- Standing side of a telescopic arm on a lift carriage; every kilogram is lifted. 300 a year.
- Datum: the arm's middle, at the tote's underside. (back, up) in mm.
- Moving stage: 1,060 long, travels 468 each way, V tracks at heights 85.5 and 192. The arm's 10 kg then centre 700 out.
- Its gear rack: M4 every 220 from -440, height 111.1. Cable socket, M3 (5, 19), and stop lug, M4 (-15, -5): height 214.
- Beam, 76.2 square, at (419, -50); its M8 lug screws at 367 and 471, heights -62 and 35.
- Cross bars, M6: -410, 85, 310, height -21.3.
- Drive shaft (0, -55); reducer, M5, 24 each way, heads flush. Idler gear, M8, (0, 13).
- Cover, M5: ±300, heights 14.5 and 129.5.
- Driver, M4: (-211 and -89, 50). Board, M3: (65 and 155, 20 and 80). Switch M12: (0, 169.5). Cable hole, 36: (140, -60).

This plate is the carriage's chassis on one side, so its holes fix how the arm runs. One laser-cut blank of 6061, drilled and tapped, holds them all in one part. It is 1,000 x 321 x 6.35 mm. Aluminium weighs about a third of the same plate in steel, which counts on a lift.

The V rollers stand at -410, 0 and 410 mm on each track. With the stage fully out, its tail is still 62 mm behind the middle roller, so two rollers a track always hold it. The outer pair then carries 98 x 702 / 410 = 168 N at most, taken about the middle rollers.

The thickness gives the rollers' M6 studs six turns of thread and lets the reducer's M5 heads sink flush.

A notch, open at the bottom, leaves 4 mm round the beam, so the finished handler can be lowered onto it. Eight windows between the screw places take out about 1.1 kg. The plate is anodised.

The model, in CadQuery:

```python
"""Right fixed plate. The standing layer of a telescopic arm, in (v, height), the brief's (back, up); it faces the tote with z = 0."""

import cadquery as cq

T2 = 1.9
T23 = 2.28
T6 = 6.35
T10 = 9.53
CLEAR = {3: 3.4, 4: 4.5, 5: 5.5, 6: 6.6, 8: 9, 10: 11}  # ISO 273 medium holes
SUNK_HEAD = 2.24  # ISO 10642: head over thread
CABLE_HOLE = 25
BUSHES = {"Stand bush": (48, T6), "Leg bush": (20, 2 * T6), "Truck bush": (36, T10), "Arm bush": (36, T6), "Column bush": (CABLE_HOLE, 3),
          "Lid bush": (16, 3), "Cheek bush": (13, T6)}  # hole, length
SWITCH_M = 12
COLUMN_Y = -195
TRACK_Y = -6
ARM_Y = -620
SLIDE_V = COLUMN_Y + TRACK_Y - ARM_Y
CROSS = 76.2
CROSS_Z = -50
LUG_SCREWS = [(a * 52, z) for a in (-1, 1) for z in (-12, 85)]
ARM_L = 1000
FIXED_ZS = (-96, 225)
ROW_ZS = (85.5, 192)
ROW_HALF = 14.5
ROW_VS = (-410, 0, 410)
MID_TOP = ROW_ZS[1] + ROW_HALF
HOME_Z = 169.5
MODULE = 2
PINION_TEETH = 24
IDLER_TEETH = 44
TWIN_TEETH = 20
RACK_H = 15.875
RACK_SCREW_VS = (-440, -220, 0, 220, 440)
RACK_SCREW = 6
RACK_PITCH_LINE = RACK_H - MODULE
SHAFT_Z = -55
IDLER_Z = SHAFT_Z + MODULE * (PINION_TEETH + IDLER_TEETH) / 2
TWIN_Z = 139
TWIN_REACH = MODULE * TWIN_TEETH / 2 + RACK_PITCH_LINE  # from the twin pinions' axis to a rack's back
ARM_BOLTS = [(a * 24, b * 24) for a in (-1, 1) for b in (-1, 1)]
FLEX_Z = MID_TOP + 7.5
FLEX_V = 12
FLEX_SCREW_VS = (-7, 7)
STOP_LUG_V = -10
STOP_LUG_SCREW_VS = (-5, 5)
WEAR_T = 6.35
BEARER_H = 25.4
BEARER_VS = (-410, 85, 310)
BEARER_Z = -WEAR_T - T23 - BEARER_H / 2
BELLY_SPACER = 70
SHELL_V = 0
SHELL_TOP = 195
SHELL_BOTTOM = BEARER_Z - BEARER_H / 2 - BELLY_SPACER - T2
SHELL_Z = (SHELL_TOP + SHELL_BOTTOM) / 2
SHELL_SCREWS = [(v, z) for v in (-300, 300) for z in (-30, 85)]
IO_BOARD = (100, 70)
IO_AT = (110, 50)
IO_HOLES = [(a * (IO_BOARD[0] / 2 - 5), b * (IO_BOARD[1] / 2 - 5)) for a in (-1, 1) for b in (-1, 1)]
ARM_DRIVER_AT = (-150, 50)
EAR = 12
UNITS = {"Lift driver": (180, 50, 62, 5), "Travel driver": (150, 50, 80, 6), "Extract driver": (110, 70, 32, 0),
         "Converter": (90, 44, 50, 4), "Contactor": (50, 44, 58, 0), "Fuse holder": (50, 30, 40, 0),
         "Bus block": (44, 44, 40, 0), "Terminal block": (90, 26, 36, 0), "Motion controller": (120, 90, 55, 0), "Safety controller": (100, 45, 70, 0),
         "Wireless client": (150, 60, 45, 0), "Hold-up module": (130, 44, 50, 0), "Branch fuses": (70, 44, 78, 0)}


def about(size, middle=0):
    return middle - size / 2, middle + size / 2


def ears(unit, x, y):
    """The two screw holes of an electrical unit that stands at (x, y)."""
    return [(x + e, y) for e in about(UNITS[unit][0] + EAR)]


FIXED_RACK_Z = TWIN_Z - TWIN_REACH
ROWS = [(v, z) for v in ROW_VS for z in ROW_ZS]
STOP_LUG_SCREWS, FLEX_SCREWS = [STOP_LUG_V + v for v in STOP_LUG_SCREW_VS], [FLEX_V + v for v in FLEX_SCREW_VS]
PASS_AT = (140, -60)  # cables cross the carriage here
FIXED_WINDOWS = [(vs, (126, 176)) for vs in ((-475, -320), (-280, -30), (30, 280), (320, 475))]
FIXED_WINDOWS += [((-385, -320), (-70, 70)), ((-280, -230), (-70, 70)), ((-65, 45), (35, 70)), ((185, 280), (0, 70))]

(low, top), half, notch = FIXED_ZS, ARM_L / 2, CROSS / 2 + 4


def notch_corners(y):
    """Selects the upright edges of the notch at height y."""
    return cq.selectors.BoxSelector((SLIDE_V - notch - 1, y - 1, -1), (SLIDE_V + notch + 1, y + 1, T6 + 1))


plate = (
    cq.Workplane("XY")
    .polyline([(70 - half, low), (SLIDE_V - notch, low), (SLIDE_V - notch, CROSS_Z + notch), (SLIDE_V + notch, CROSS_Z + notch),
               (SLIDE_V + notch, low), (half, low), (half, top), (-half, top), (-half, low + 70)])
    .close()
    .extrude(T6)
)
plate = plate.edges("|Z").filter(lambda e: abs(e.Center().x - SLIDE_V) > notch + 1).fillet(5)
plate = plate.edges("|Z").edges(notch_corners(low)).fillet(3)
plate = plate.edges("|Z").edges(notch_corners(CROSS_Z + notch)).fillet(6)

for (v0, v1), (z0, z1) in FIXED_WINDOWS:
    window = cq.Workplane("XY").box(v1 - v0, z1 - z0, T6, centered=False).edges("|Z").fillet(12)
    plate = plate.cut(window.translate((v0, z0, 0)))

plate = (
    plate.faces(">Z").workplane(origin=(0, 0, 0))
    .pushPoints(ROWS).hole(6)
    .pushPoints([(v, FIXED_RACK_Z + RACK_SCREW) for v in RACK_SCREW_VS]).hole(CLEAR[4])
    .pushPoints([(v, FLEX_Z) for v in FLEX_SCREWS]).hole(CLEAR[3])
    .pushPoints([(FLEX_V, FLEX_Z)]).hole(4.2)  # for the lead to the flat cable's socket
    .pushPoints([(v, FLEX_Z) for v in STOP_LUG_SCREWS]).hole(CLEAR[4])
    .pushPoints([(SLIDE_V + v, CROSS_Z + z) for v, z in LUG_SCREWS]).hole(CLEAR[8])
    .pushPoints([(v, BEARER_Z) for v in BEARER_VS]).hole(CLEAR[6])
    .pushPoints([(SHELL_V + v, SHELL_Z + z) for v, z in SHELL_SCREWS]).hole(5)
    .pushPoints([(0, IDLER_Z)]).hole(8)
    .pushPoints([(0, SHAFT_Z)]).hole(26)
    .pushPoints([PASS_AT]).hole(BUSHES["Arm bush"][0])
    .pushPoints(ears("Extract driver", *ARM_DRIVER_AT)).hole(4)
    .pushPoints([(IO_AT[0] + v, IO_AT[1] + z) for v, z in IO_HOLES]).hole(3)
    .pushPoints([(0, HOME_Z)]).hole(SWITCH_M)
)

# Clearance holes with a 90 degree countersink for an ISO 10642 head
plate = (
    plate.faces("<Z").workplane(origin=(0, SHAFT_Z, 0))
    .pushPoints(ARM_BOLTS)
    .cskHole(CLEAR[5], SUNK_HEAD * 5, 90)
)

result = plate
```
